We need the surface on which a hand-guided router glides over wood, laminate and printed paper marks without scratching them. It covers the underside of a flat metal base, 186 × 242 mm with R24 corners. Its thickness comes straight off the depth of cut.

Fitters must reach everything in the base with a key while the skid stays on. From the cutter axis (x right, y away from the operator, base from y −67 to 175) there are:
- countersinks 6.9 across at (±38,−61.5), (±87.5,−18), (±76,165), (±76,12), (±84,28), (±80,52), (±84,67), (±53,125.5), (±25,135)
- 9.2 across at (±51,140), (±51,156)
- 11.4 across at (±77,0)
- 8 mm threaded plugs at (±46,14), (±13,106)

The base has a 44 mm cutter opening. The load is up to 310 N, spread over the face. Ten a year, in dry wood dust.

Phenolic laminate is hard, slides well on wood and stays flat. The load is no problem: 310 N over about 41,000 mm² is less than 0.01 MPa. So the sheet can be thin, and 1 mm costs little depth of cut.

A laser cuts the outline and all the holes in one pass. The outline follows the base, with the same R24 corners, so nothing stands out past its side. But the laser leaves the sheet's lower edges square, and square edges can scratch the work or lift a paper mark. So they are rounded to about 0.3 mm at the outline, the cutter opening and every hole. This is done with fine abrasive before the sheet is bonded, and the laser's char is wiped off.

Each hole is 0.6 mm wider than the countersink or plug above it: 7.5, 9.8, 12 and 8.6 mm. That leaves 0.3 mm a side for placing the sheet when it's bonded, and a screw can come out without lifting it. The cutter opening matches the base at 44 mm.

The part in CadQuery (millimetres):

```python
"""Skid."""

import cadquery as cq

SINK = {3: 6.9, 4: 9.2, 5: 11.4}  # countersinks for ISO 10642 heads
GAP = 0.3  # a side, round the countersinks and plugs in the base
BASE_W, BASE_FRONT, BASE_R = 188, -68, 25
BASE_BACK = 176
SKID_T = 1
SKID_INSET = 1
EDGE_R = 0.3  # on all lower edges, which slide over the work
CUTTER_HOLE_D = 44
RIM_SCREWS = [(s * x, y) for x, y in ((38, -61.5), (87.5, -18), (76, 165)) for s in (1, -1)]
PAD_D = 8
PADS = [(s * x, y) for x, y in ((46, 14), (13, 106)) for s in (1, -1)]  # the threaded plugs in the base
PLATE_SCREWS = [(s * x, y) for x, y in ((76, 12), (84, 28), (80, 52), (25, 135)) for s in (1, -1)]
BODY_SCREWS = [(s * x, y) for x, y in ((84, 67), (53, 125.5)) for s in (1, -1)]
CHEEK_X = 51
MAST_SCREW_Y = (140, 156)
MAST_SCREWS = [(s * CHEEK_X, y) for y in MAST_SCREW_Y for s in (1, -1)]
ARM_BOLT_X = 77
ARM_BOLTS = [(s * ARM_BOLT_X, 0) for s in (1, -1)]
SOLE_SCREWS = [  # all that are sunk in the bottom plate: thread, places
    (3, RIM_SCREWS + PLATE_SCREWS + BODY_SCREWS), (4, MAST_SCREWS), (5, ARM_BOLTS)]


skid = (
    cq.Workplane("XY")
    .center(0, (BASE_FRONT + BASE_BACK) / 2)
    .rect(BASE_W - 2 * SKID_INSET, BASE_BACK - BASE_FRONT - 2 * SKID_INSET)
    .extrude(SKID_T)
    .edges("|Z")
    .fillet(BASE_R - SKID_INSET)
    .faces(">Z")
    .workplane(origin=(0, 0, SKID_T))
)
for d, spots in [(SINK[d], spots) for d, spots in SOLE_SCREWS] + [(PAD_D, PADS)]:
    skid = skid.pushPoints(spots).hole(d + 2 * GAP)
skid = skid.pushPoints([(0, 0)]).hole(CUTTER_HOLE_D)
skid = skid.faces("<Z").edges().fillet(EDGE_R)

result = skid
```
